This piece joins a small conveyor to the one load cell that weighs it. The conveyor weighs about 90 N and carries packs of 3 kg. Whatever bends here slows the weighing, so stiffness and low mass come first.

Datum: the piece's underside, x = 0 on the centre line, y along the belts.

- The cell's pad, 76 mm wide, touches the underside from y = 29 to 65. Four M6 screws come from above at x = ±29, y = 37 and 57. Two 5 mm dowels locate it at x = ±29, y = 47.
- Four posts with M6 studs 15 mm long screw in from above at x = ±37, y = −110 and 145.
- M8 stop studs pass freely at x = ±37, y = −90 and 125; their nuts stand 0.3 mm off both faces.
- A damper's M6 rod is clamped at x = 0, y = 93.

The housing leaves 136 mm of width, y = −126 to 161, and 34 mm of height. It is dry inside. 300 a year.

The far posts hang 139 mm beyond the cell's pad, so this is a cantilever, and thickness counts with its cube. Half the conveyor and a whole pack put 75 N there. An 18 mm plate 95.25 mm wide has I = 46,300 mm⁴ and bends by 75 × 139³/(3 × 69,000 × 46,300) = 0.021 mm. At 12 mm it would be 0.071 mm.

In 6061-T6 the blank weighs 1.3 kg. Steel would add 2.4 kg to what the cell carries and lower its frequency.

It is sawn from flat bar. The top is faced first; then the underside is faced and all holes are cut in that same clamping, so they stand square to the face on the cell. The post threads run right through, and their 15 mm studs end inside. The stop holes are 10 mm, which leaves 1 mm round each stud. The dowels are pressed in 12 mm deep.

The part in FreeCAD (millimetres):

```python
"""Load bridge. Joins the four load posts to the cell's live end"""

import FreeCAD as App
import Part
from FreeCAD import Vector

Z = Vector(0, 0, 1)
SIDES = (1, -1)
CLEAR = {3: 3.4, 4: 4.5, 5: 5.5, 6: 6.6, 8: 9}
DRILL_POINT = 0.3
RAIL_H = 78
JACK_H = 14
LONG = 400
CROSS_FROM, CROSS_SHORT_BY = 90, 55
DOWEL_D = 5
DOWEL_DEEP = 12
DOWEL_SEAT_D = DOWEL_D - 0.02
DOWEL_PILOT = (4.8, DOWEL_DEEP + 1)
BAR_YS = (CROSS_FROM - LONG / 2, LONG / 2 - CROSS_SHORT_BY)
POST_TOP = 5
PLINTH_T = 18
CELL_H = 45
CELL_PAD = 3
CELL_Y, CELL_Z, CELL_TOP = -5, POST_TOP + PLINTH_T, CELL_H + 2 * CELL_PAD
CELL_SCREWS, CELL_DOWELS = [(side * 29, y) for side in SIDES for y in (42, 62)], [(side * 29, 52) for side in SIDES]
BRIDGE_Z, BRIDGE_W, BRIDGE_ENDS = CELL_Z + CELL_TOP, 95.25, (BAR_YS[0] - 9, BAR_YS[1] + 9)
BRIDGE_T = RAIL_H + JACK_H - BRIDGE_Z
CORNER_X = 37
BAR_SCREWS = [(side * CORNER_X, y) for side in SIDES for y in BAR_YS]
OVERLOAD_STOPS = [(side * CORNER_X, y) for side in SIDES for y in (BAR_YS[0] + 20, BAR_YS[1] - 20)]
STOP_HOLE = 10
DAMPER_Y = 93


def block(xs, ys, zs):
    """A box between two values on each axis."""
    return Part.makeBox(xs[1] - xs[0], ys[1] - ys[0], zs[1] - zs[0], Vector(xs[0], ys[0], zs[0]))


def drill(shape, points, face_way, diameter, depth):
    """Holes into the face that looks along face_way."""
    for point in points:
        shape = shape.cut(Part.makeCylinder(diameter / 2, depth, Vector(*point), face_way * -1))
    return shape


def blind(shape, points, face_way, diameter, depth):
    """Holes that end in the drill's point."""
    shape = drill(shape, points, face_way, diameter, depth)
    for point in points:
        end = Vector(*point) - face_way * depth
        shape = shape.cut(Part.makeCone(diameter / 2, 0, DRILL_POINT * diameter, end, face_way * -1))
    return shape


def dowel_seats(shape, points, face_way, diameter=DOWEL_SEAT_D):
    """Drilled and reamed."""
    shape = blind(shape, points, face_way, *DOWEL_PILOT)
    return drill(shape, points, face_way, diameter, DOWEL_DEEP)


bridge = block((-BRIDGE_W / 2, BRIDGE_W / 2), BRIDGE_ENDS, (0, BRIDGE_T))
bridge = drill(bridge, [(0, DAMPER_Y), *((x, CELL_Y + y) for x, y in CELL_SCREWS)], Z * -1, CLEAR[6], BRIDGE_T)
bridge = drill(bridge, OVERLOAD_STOPS, Z * -1, STOP_HOLE, BRIDGE_T)
bridge = drill(bridge, BAR_SCREWS, Z * -1, 6, BRIDGE_T)
bridge = dowel_seats(bridge, [(x, CELL_Y + y, 0) for x, y in CELL_DOWELS], Z * -1)

result = bridge
Part.show(result)
```
